- Job: stiffen the 5 mm side wall of a tracked carrier's steel hull where a track's drive is mounted. It lies on the wall's inner face.
- Datum: the driveshaft's axis, square to the wall.
- Gearbox, on the inboard face: eight M8 screws on a 112 mm circle, the first 22.5° from horizontal, and two 10 mm dowels on the same circle, level with the axis.
- A 92 mm spigot passes through to centre the gearbox and mustn't touch this part.
- The hull's floor lies 72 mm below the axis and its rear panel 156 mm behind. A sloping fold between them cuts the corner by 41 × 41 mm.
- Outside the wall, an upright web stands 208 mm ahead of the axis.
- Loads: 1,000 N m of gearbox reaction; 7.9 kN of track pull, 95 mm outboard of the wall.
- 120 a year.

The track's pull puts up to 7.9 kN × 95 mm = 750 N m of bending into a thin wall, so the part has to lead it into stiffer neighbours. It is a 10 mm S355 plate, 364 × 144 mm. It reaches down to the floor, back to the rear panel and forward to the line of the outer web, and is welded in. Its lower rear corner is cut off to follow the hull's fold, and the upper one to match, so that the plate fits either way up.

Laser cutting gives the outline. The screw and dowel holes are drilled and reamed only in the welded hull, because welding would pull them out of place. The dowels carry 1,000 N m / 112 mm = 8.9 kN each. Even if this plate took that without the wall, the pressure would be 89 MPa. The central hole is 93 mm, so that the spigot passes free and centres in the gearbox alone.

The model, in CadQuery:

```python
"""Drive doubler. Lies inside the hull's side, and leads the driveshaft's overhung load into floor and rear panel; its origin is the shaft's axis."""

import math
import cadquery as cq

AXLE_X, AXLE_Z = 520, 156  # the driveshaft, from the machine's middle and the ground; +x is the rear
HULL_T = 4
FLOOR_Z = 80
HULL_REAR = 680
CHINE = 43
FLOOR_TOP = FLOOR_Z + HULL_T
PANEL_IN = HULL_REAR - HULL_T
DOUBLER_X, DOUBLER_T = 312, 10
SPIGOT_D = 92
HOUSING_PCD = 112
HOUSING_BOLTS = 8
DOWEL_D = 10
CLEAR = {5: 5.5, 6: 6.6, 8: 9, 10: 11, 12: 13}  # clearance holes


def circle_of(d, count):
    return [(d / 2 * math.cos(2 * math.pi * k / count), d / 2 * math.sin(2 * math.pi * k / count)) for k in range(count)]


CHINE_IN = CHINE - HULL_T * (1 - math.tan(math.radians(22.5)))
HOUSING_HOLES, DOWEL_HOLES = circle_of(HOUSING_PCD, 2 * HOUSING_BOLTS)[1::2], circle_of(HOUSING_PCD, 2)


def drive_holes(depth):
    return (
        cq.Workplane("XY")
        .circle(SPIGOT_D / 2 + 0.5)
        .pushPoints(HOUSING_HOLES)
        .circle(CLEAR[8] / 2)
        .pushPoints(DOWEL_HOLES)
        .circle(DOWEL_D / 2)
        .extrude(depth)
    )


front, rear, half = DOUBLER_X - AXLE_X, PANEL_IN - AXLE_X, AXLE_Z - FLOOR_TOP
doubler = (
    cq.Workplane("XY", origin=(front, 0, 0))
    .box(rear - front, 2 * half, DOUBLER_T, centered=(False, True, False))
    .edges("|Z and >X")
    .chamfer(CHINE_IN)
    .edges("|Z")
    .fillet(HULL_T + 2)
    .cut(drive_holes(DOUBLER_T))
)

result = doubler
```
